- This is the base plate of a bracket that holds a small robot arm on top of two parallel beams.
- Beams: 40 mm wide, with a T-slot for M6 slot nuts along the middle of each top face. The slots are 160 mm apart. Datum: left slot x = 0, beam tops z = 0, bracket's middle y = 0.
- Upright side plates, 12 mm thick, lie against the sole at y = ±70. On each side three M6 × 25 screws come in horizontally at z = 6, at x = 33.9, 51.9 and 142.2.
- Load from the arm: 140 N downward and 75 N m of tilting in any direction, reversing with its motion.
- The arm is set up once, and the bracket must be able to slide along the beams for that.
- Workshop air. Twenty pieces a year.

The side screws settle the thickness. They enter the edge at z = 6, and a 12 mm plate leaves 3 mm of metal above and below an M6 thread. The threads are 16 mm deep; the screws use 13.

A 215 × 140 mm length of 6061-T6 flat bar, sawn, drilled and tapped, needs no milling. It covers both beams.

Four 6.6 mm holes stand over the slots, 90 mm apart along the beams. Sideways tilting then pulls 75 / 0.09 / 2 = 417 N on each screw, light work for M6. With the nuts loosened, the bracket slides along the slots.

Tilting across the beams gives a reaction of 75 / 0.16 = 469 N. At the two neighbouring side screws, on average 43 mm from the left slot, that bends the plate with 20 N m. Over 140 × 12² / 6 = 3,360 mm³ it is 6 MPa.

The model, in CadQuery:

```python
"""Bracket sole. Its origin is the middle of its underside, 87.5 mm to the right of the left slot; the beams and the arm are given in the whole machine's coordinates."""

from math import radians, tan
import cadquery as cq

BRIDGE_XS = (1620, 1780)
BRIDGE_TOP = 1012
ARM_BASE, ARM_TILT = (1700, 356, 1084), 45
SOLE, SOLE_X0, SOLE_BOLT_Y = (215, 140, 12), 1600, 45
TABLE, PIVOT = (136, 140, 15), 60
TALL_LEAN = 8
STRUT_PITCH = 18
PITCH = {2.5: 0.45, 3: 0.5, 4: 0.7, 5: 0.8, 6: 1, 8: 1.25, 10: 1.5, 12: 1.5}
CLEAR = {2.5: 2.9, 3: 3.4, 4: 4.5, 5: 5.5, 6: 6.6, 8: 9}


def tapped(m, tap_depth):
    """Cutter for a blind tapped hole along +Y from the origin; it ends in the drill's point."""
    d = m - PITCH[m]
    depth = tap_depth + 2.5 * PITCH[m]
    return (
        cq.Workplane("XY")
        .polyline([(0, 0), (m / 2, 0), (m / 2, tap_depth), (d / 2, tap_depth), (d / 2, depth), (0, depth + 0.3 * d)])
        .close()
        .revolve(360, (0, 0), (0, 1))
    )


ARM = cq.Location(ARM_BASE) * cq.Location((0, 0, 0), (0, 1, 0), -ARM_TILT)
SOLE_AT_X = SOLE_X0 + SOLE[0] / 2
LOW_PIVOT, HIGH_PIVOT = ((ARM * cq.Location((side * PIVOT, 0, -TABLE[2] / 2))).toTuple()[0] for side in (-1, 1))
STRUT_BOLT_Z = BRIDGE_TOP + SOLE[2] / 2
STRUT_BOLT_XS = (
    LOW_PIVOT[0] - STRUT_PITCH / 2,
    LOW_PIVOT[0] + STRUT_PITCH / 2,
    HIGH_PIVOT[0] + (HIGH_PIVOT[2] - STRUT_BOLT_Z) * tan(radians(TALL_LEAN)),
)
SOLE_BOLTS = [(x - SOLE_AT_X, side * SOLE_BOLT_Y) for x in BRIDGE_XS for side in (-1, 1)]


def make_bracket_sole():
    sole = (
        cq.Workplane("XY")
        .box(*SOLE, centered=(True, True, False))
        .faces(">Z")
        .workplane(origin=(0, 0, 0))
        .pushPoints(SOLE_BOLTS)
        .hole(CLEAR[6])
    )
    for x in STRUT_BOLT_XS:
        hole = tapped(6, 16).translate((x - SOLE_AT_X, -SOLE[1] / 2, SOLE[2] / 2))
        sole = sole.cut(hole).cut(hole.mirror("XZ"))
    return sole


result = make_bracket_sole()
```
